The deck is the floor of a drone's battery cage. Datum: body axis, in plan.

- It rests on four posts with M3 threads 35.5 mm out, at 45 degrees to X and Y.
- Two upright plates, 3 mm thick, stand on it with their middles at y = ±22.5. Each has a tab 7 mm wide at x = 0 and takes M3 screws from below at x = ±9.5.
- A hollow plug tower, 13 x 26 mm, passes through at x = 33. Its M3 screws are at x = 31.5, y = ±17.
- Signal leads pass at y = ±32 in grommets for 11 mm holes. Cooling air passes through a third 11 mm hole, without a grommet, at x = -32.
- An outer skin must slide up over the deck. Inside, it is 88.4 mm round and 78.4 mm over four flats, which face the posts.

In a topple, each post screw may see 200 N. 300 a year.

Everything here is a hole or an edge in one plane, so it is laser cut from 3 mm aluminium 6061-T6 and anodised.

The outline is 87 mm round with flats 78 mm apart. That leaves 0.7 mm at the corners and 0.2 mm at the flats for the skin to slide past.

The nearest plate screw is 16 mm from a post screw. With 200 N, a 20 mm strip of the sheet bends at 200 × 16 / 30 = 107 MPa, under half of yield.

Tab slots have 0.3 mm of play, so tabs place the plates and screws only clamp them. The plug tower gets an open notch, 26.6 mm wide, instead of a closed window, because there is too little metal outside it to be of use. A 26 mm eye in the middle saves weight.

The part in build123d (millimetres):

```python
"""Deck."""

from build123d import *

BODY_R, FLAT, CROWN_R = 47.5, 43, 85
WAY_D = 11
M3_CLEAR = 3.4
DECK_SCREW_R = 35.5
PLATE_T = 3
DECK_INSET = 4
DECK_EYE_D = 26
DECK_WAY_R = 32
TAB_W = 7
TAB_PLAY = 0.3
T_SLOT_X = 9.5
PACK = (50, 38, 105)
PAD_T = 2
BAY = PACK[1] / 2 + PAD_T
POWER = (13, 26)
POWER_X = 33
EAR_X = -1.5
EARS = 34


def outline(inset):
    """The body's cross-section, so far inside the skin."""
    with BuildSketch() as section:
        Circle(BODY_R - inset)
        for place in PolarLocations(CROWN_R - FLAT, 4).local_locations:
            with Locations(place):
                Circle(CROWN_R - inset, mode=Mode.INTERSECT)
    return section.sketch


with BuildPart() as deck:
    with BuildSketch():
        add(outline(DECK_INSET), rotation=45)
        with Locations((POWER_X - POWER[0] / 2 - TAB_PLAY, 0)):  # notch for the plug tower
            RectangleRounded(30, POWER[1] + 2 * TAB_PLAY, 2, align=(Align.MIN, Align.CENTER), mode=Mode.SUBTRACT)
        with GridLocations(1, 2 * BAY + PLATE_T, 1, 2):
            Rectangle(TAB_W + TAB_PLAY, PLATE_T + TAB_PLAY, mode=Mode.SUBTRACT)
    extrude(amount=PLATE_T)
    with Locations((0, 0, PLATE_T)):
        Hole(DECK_EYE_D / 2)
        with PolarLocations(DECK_WAY_R, 3, 90, 270):
            Hole(WAY_D / 2)
        with PolarLocations(DECK_SCREW_R, 4, 45):
            Hole(M3_CLEAR / 2)
        with GridLocations(2 * T_SLOT_X, 2 * BAY + PLATE_T, 2, 2):
            Hole(M3_CLEAR / 2)
        with Locations((POWER_X + EAR_X, 0)), GridLocations(1, EARS, 1, 2):
            Hole(M3_CLEAR / 2)

result = deck.part
```
